Wanted: the striking head of a chime mallet, formed directly on a finished polypropylene stick. All positions are from the head's centre, along the stick's axis.

- The stick ends in a 12 mm round knob, cut off flat 5.7 mm ahead of the centre. Two grooves, 2.25 mm ahead of and behind the centre, reach down to a 4.5 mm core. They are about 2 mm wide.
- Behind the knob the neck is 4.6 mm thick. At 11 mm behind the centre it steps out to a flat shoulder 6.3 mm across, which then falls away at 45°. The head must end flush on it.
- The head strikes and sweeps a row of 10.2 mm tubes at a pitch of 24.5 mm. It mustn't fit between them at rest, nor touch a second tube when it strikes 8 mm off centre.
- It must stay on under a 90 N pull and have no edges that catch.
- It should match the stick's yellow.
- 20,000 a year.

The gap between tubes is 24.5 − 10.2 = 14.3 mm, so the ball must be wider than that. At the blow itself the ball is in front of the row, and touches two tubes only midway between them, 12.25 mm off centre. But the struck tube swings back, and the ball may follow it into the row. For a blow 8 mm off centre its radius must therefore stay under 24.5 − 5.1 − 8 = 11.4 mm. A 20 mm ball meets both limits. It also lets a 45° cone run smoothly from the ball to the stick's 6.3 mm shoulder.

The head is moulded over the stick in the same yellow polypropylene. The melt fills the grooves and closes behind the knob, so the head is locked on by shape and needs no glue. Over the knob the wall is 4 mm, and about the same at the crown, which avoids the voids of a solid ball. At the shoulder the head ends in a square lip 0.8 mm thick, not in a feather edge.

The gate is on the crown, from where the melt spreads evenly round the knob. A 4 mm flat there lies 0.2 mm below the round, so that the scar doesn't stand out. Otherwise the surface is smooth and closed.

The model, in FreeCAD:

```python
"""Mallet head. A smooth, closed ball that runs out in a cone of 45 degrees toward the stick. Origin at its centre."""

from math import radians, sqrt, tan
import FreeCAD as App
import Part
from FreeCAD import Vector

MALLET_LENGTH, BALL_D, GRIP_D, NECK_D = 220, 20, 6.5, 4.5
SHOULDER = 11  # the ball is too thick for one shot, and is moulded over the stick to this far behind its centre
KNOB_D, GROOVE_WIDTH, GROOVE_PITCH, RIB_ROUND, DRAFT = 12, 2, 4.5, 0.6, 3  # the stick's ribbed end fills the head and locks it on
GATE_FLAT = 4  # stick and head are each gated on a flat at the tip, so that no scar stands out of the round


def make_plate(points):
    """A polygon in the XY plane, as a plate that is KNOB_D thick."""
    outline = Part.makePolygon([Vector(x, y, 0) for x, y in points + points[:1]])
    return Part.Face(outline).extrude(Vector(0, 0, KNOB_D))


def make_mallet():
    """The stick's shaft and ribbed end. Origin at the ball's centre; the shaft points to -x."""
    grip = BALL_D / 2 - MALLET_LENGTH + GRIP_D / 2
    groove_depth = (KNOB_D - NECK_D) / 2
    groove_floor = GROOVE_WIDTH - 2 * groove_depth * tan(radians(DRAFT))

    # half of the lengthwise section, as a plate whose upright edges take the rounds
    shaft = make_plate([(grip, 0), (0, 0), (0, NECK_D / 2), (grip, GRIP_D / 2)])
    half_circle = Part.makeCircle(KNOB_D / 2, Vector(0, 0, 0), Vector(0, 0, 1), 0, 180)
    diameter = Part.makeLine(Vector(-KNOB_D / 2, 0, 0), Vector(KNOB_D / 2, 0, 0))
    knob = Part.Face(Part.Wire([half_circle, diameter])).extrude(Vector(0, 0, KNOB_D))
    plate = shaft.fuse(knob)
    for x in (-GROOVE_PITCH / 2, GROOVE_PITCH / 2):
        plate = plate.cut(make_plate([
            (x - groove_floor / 2, NECK_D / 2),
            (x + groove_floor / 2, NECK_D / 2),
            (x + GROOVE_WIDTH / 2, KNOB_D / 2),
            (x - GROOVE_WIDTH / 2, KNOB_D / 2),
        ]))
    plate = plate.removeSplitter()
    corners = [
        e for e in plate.Edges
        if e.BoundBox.ZLength > KNOB_D / 2
        and e.CenterOfMass.x > -KNOB_D / 2
        and e.CenterOfMass.y > NECK_D / 4
    ]
    plate = plate.makeFillet(RIB_ROUND, corners)

    underside = min(plate.Faces, key=lambda f: f.CenterOfMass.z)
    profile = Part.Face(underside.OuterWire)
    tip = Part.makeBox(
        KNOB_D, KNOB_D, KNOB_D,
        Vector(sqrt(KNOB_D ** 2 - GATE_FLAT ** 2) / 2, -KNOB_D / 2, -KNOB_D / 2),
    )
    return profile.revolve(Vector(0, 0, 0), Vector(1, 0, 0), 360).cut(tip)


stick = make_mallet()
apex = BALL_D / sqrt(2)
flat = sqrt(BALL_D ** 2 - GATE_FLAT ** 2) / 2
ball_start = Vector(flat, GATE_FLAT / 2, 0)
ball_end = Vector(-apex / 2, apex / 2, 0)
ball = Part.Arc(ball_start, Vector(0, BALL_D / 2, 0), ball_end).toShape()
sides = Part.makePolygon([
    ball_end,
    Vector(-SHOULDER, apex - SHOULDER, 0),
    Vector(-SHOULDER, 0, 0),
    Vector(flat, 0, 0),
    ball_start,
])
head = (
    Part.Face(Part.Wire([ball] + sides.Edges))
    .revolve(Vector(0, 0, 0), Vector(1, 0, 0), 360)
    .cut(stick)
)

result = head
Part.show(result)
```
